- Side plate on the rocking carrier of a 200 A contactor. It keeps a contact finger in its place and stops that finger's two springs.
- Datum: the shaft's axis, with "up" along the finger's middle line.
- It lies against the carrier's flat side. The carrier's round hub passes through it, 16.3 mm across there.
- The finger turns on a 3 mm pin at height 13. The pin's head and clip leave 1.55 mm for this plate.
- The finger is 8 mm wide. On each side of it lies a coil spring, 8 mm across, with its axis at height 21. The spring's side stands 1.35 mm proud of the carrier's face.
- The idle spring must be held between 4 and 12.5 mm from the middle line, so that it does not push the finger. Squeezed 3.4 mm at 6.1 N/mm it presses with 21 N, half of it on this plate.
- Above the shaft, fixed contacts begin 31 mm from the axis.
- Arcs burn nearby in up to 1,000 transfers.
- 12,000 a year.

The springs set the shape. Two windows, 8.5 x 6.2 mm, take the part of each spring that stands proud. Their inner ends lie 4 mm from the middle line, level with the finger's flanks, so an idle spring rests on the plate and no longer on the finger. A cutter would round the windows' corners and lift the spring off its seat. Reliefs 1.6 mm across are therefore cut into the long edges, and the end faces stay straight over their full width.

A 16.6 mm bore over the hub and a 3.1 mm hole for the pin place the plate and keep it from turning. It is 1.5 mm thick, which covers the springs' 1.35 mm but leaves only 0.05 mm of play in the 1.55 mm on the pin. Ordinary laminate sheet of this size varies by more than 0.1 mm, and a thick plate would keep the clip out of its groove. The sheet is therefore bought sanded to 1.4 to 1.5 mm before plates are routed from it. The thinnest plate still covers the springs, by 0.05 mm, and has 0.15 mm of play on the pin. The model is drawn at the upper limit. At least 2.5 mm is left outside the windows' ends. The outer corners reach 29.8 mm from the axis, inside the 31 mm limit.

Glass-polyester laminate does not melt near the arc, and a flat plate is routed from it without a tool.

The model, in build123d:

```python
"""Carrier cover. Shuts a finger in, and catches the outer side of its springs"""

from build123d import *

JOURNAL_D = 16
FINGER_W = 8
FINGER_PIVOT = 13
CARRIER_WALL = 2.5
CARRIER_COVER_T = 1.5  # upper limit of sheet sanded to 1.4 to 1.5: the springs stand 1.35 proud, and the pin leaves 1.55
FINGER_HOLE = 3.1
SPRING_AT = 8
SPRING_SEAT = 12.5
SPRING_WINDOW = 6.2
SPRING_ROOM = SPRING_SEAT - FINGER_W / 2
ROUTED_R = 0.8


def rect(x0, x1, y0, y1, r=0):
    with BuildSketch() as sketch:
        with Locations(((x0 + x1) / 2, (y0 + y1) / 2)):
            Rectangle(abs(x1 - x0), abs(y1 - y0))
        if r:
            fillet(sketch.vertices(), r)
    return sketch.sketch


def rects(w, h, places=((0, 0),), r=0):
    with BuildSketch() as sketch:
        for x, y in places:
            add(rect(x - w / 2, x + w / 2, y - h / 2, y + h / 2, r))
    return sketch.sketch


def discs(d, places=((0, 0),)):
    with BuildSketch() as sketch:
        with Locations(*places):
            Circle(d / 2)
    return sketch.sketch


def outline(*corners):
    """A polygon through (x, y), or (x, y, radius) where the corner is rounded."""
    if sum(a[0] * b[1] - a[1] * b[0] for a, b in zip(corners, corners[1:] + corners[:1])) < 0:
        corners = corners[::-1]
    with BuildSketch() as sketch:
        Polygon(*[corner[:2] for corner in corners], align=None)
        for x, y, radius in (corner for corner in corners if len(corner) == 3):
            fillet(sketch.vertices().sort_by_distance((x, y, 0))[0], radius)
    return sketch.sketch


def both_sides(*corners):
    """The corners of a right half, followed by their mirror images."""
    return (*corners, *[(-x, *rest) for x, *rest in corners[::-1] if x])


def pad(sketch, start, end, along="z", draft=0, mode=Mode.ADD):
    """Extrudes a sketch from start to end, narrowing by the draft. Along x the sketch is (y, z), along y it is (x, z)."""
    plane, way = {"x": (Plane.YZ, 1), "y": (Plane.XZ, -1), "z": (Plane.XY, 1)}[along]
    with BuildPart() as feature:
        extrude(sketch, amount=abs(end - start), dir=(0, 0, 1), taper=draft)
        if way * (end - start) < 0:
            mirror(about=Plane.XY, mode=Mode.REPLACE)
    add(plane.offset(way * start).location * feature.part, mode=mode)


def pocket(sketch, start, end, along="z", draft=0):
    pad(sketch, start, end, along, draft, Mode.SUBTRACT)


def spring_windows():
    return rects(SPRING_ROOM, SPRING_WINDOW, [(side * (SPRING_SEAT - SPRING_ROOM / 2), FINGER_PIVOT + SPRING_AT) for side in (-1, 1)])


def carrier_shoulder():
    y, z, half = SPRING_SEAT + CARRIER_WALL, FINGER_PIVOT + SPRING_AT, SPRING_WINDOW / 2 + CARRIER_WALL
    return (y, z - half, 1), (y, z + half, 2)


def carrier_outline(hub_d):
    y, shoulder = hub_d / 2, carrier_shoulder()
    return outline(*both_sides((y, -y, y - 1), (y, shoulder[0][1], 1.5), *shoulder))


reliefs = [(side * y, FINGER_PIVOT + SPRING_AT + end * SPRING_WINDOW / 2)
           for y in (FINGER_W / 2 + ROUTED_R, SPRING_SEAT - ROUTED_R) for side in (-1, 1) for end in (-1, 1)]
with BuildPart() as cover:
    pad(carrier_outline(JOURNAL_D + 5), -CARRIER_COVER_T / 2, CARRIER_COVER_T / 2, "x")
    pocket(discs(JOURNAL_D + 0.6), -CARRIER_COVER_T, CARRIER_COVER_T, "x")
    pocket(discs(FINGER_HOLE, [(0, FINGER_PIVOT)]), -CARRIER_COVER_T, CARRIER_COVER_T, "x")
    pocket(spring_windows(), -CARRIER_COVER_T, CARRIER_COVER_T, "x")
    pocket(discs(2 * ROUTED_R, reliefs), -CARRIER_COVER_T, CARRIER_COVER_T, "x")

result = cover.part
```
